Near the wrist of an air-driven glove, a soft tube changes to a tougher hose. Design the piece that joins them end to end.

- Soft side: silicone tube, 6.4 mm outside, 4 mm bore.
- Tough side: polyurethane hose, 6 mm outside, 4 mm bore.
- A heat-shrink sleeve goes over the joint afterwards. It reaches 11 mm over the soft tube and 10 mm over the hose, counted from the middle, and nothing may stand out under it.
- Air from -0.5 to +0.9 bar, at about 1.6 l/min.
- Light tugs when the arm moves.
- Workers push it in by hand, 100,000 times a year, and should not have to look which way round it goes.

Both hoses have the same 4 mm bore, so both ends can be alike and the piece has no wrong way round. It is moulded in PP.

Each end is 8 mm long, with a 4.2 mm stem and a 4.6 mm barb. The barb stretches the bore by 15%, which can still be pushed in by hand. It tapers to 3.8 mm, 0.2 mm less than the hose's bore, so the nose finds the hole. A nose of 4.1 mm would be 0.1 mm too wide and butt on the hose's end. At 3.8 mm there is still a wall of 0.6 mm round the piece's own bore. The whole piece is 17 mm long, so the sleeve covers it with 1.5 mm to spare on the hose's side and 2.5 mm on the tube's.

A collar in the middle stops both hoses. It is 1 mm long and 6 mm across, no more than the thinner hose, so it makes no bump under the sleeve. It also takes the gate, away from the sealing barbs.

The bore is 2.6 mm at the ends and 2.4 mm in the middle. Two pins that meet there form it, and each draws out of its own end.

CAD program (build123d, mm):

```python
"""Union."""

from build123d import *

BARB_L = 3
SQUEEZE = 0.2
LEAD_D, LEAD_BORE = 6, 4  # ISO 14743 push-in tube, 6 x 4
UNION_L, UNION_BARB_D, UNION_BORE, UNION_COLLAR_L = 8, 4.6, 2.6, 1


def turned(*outline):
    """A piece round the X axis, from (x, diameter) points."""
    with BuildPart() as part:
        with BuildSketch():
            with BuildLine():
                Polyline(*((x, d / 2) for x, d in outline), close=True)
            make_face()
        revolve(axis=Axis.X)
    return part.part


def both_ways(half):
    return [(-x, d) for x, d in reversed(half)] + half


end = UNION_COLLAR_L / 2 + UNION_L
half = [(UNION_COLLAR_L / 2, LEAD_D), (UNION_COLLAR_L / 2, LEAD_BORE + SQUEEZE), (end - BARB_L - 0.2, LEAD_BORE + SQUEEZE), (end - BARB_L, UNION_BARB_D), (end, LEAD_BORE - 0.2)]  # the nose is slimmer than the hoses' bore, to find the hole

result = turned(*both_ways(half), (end, UNION_BORE), (0, UNION_BORE - 0.2), (-end, UNION_BORE))
```
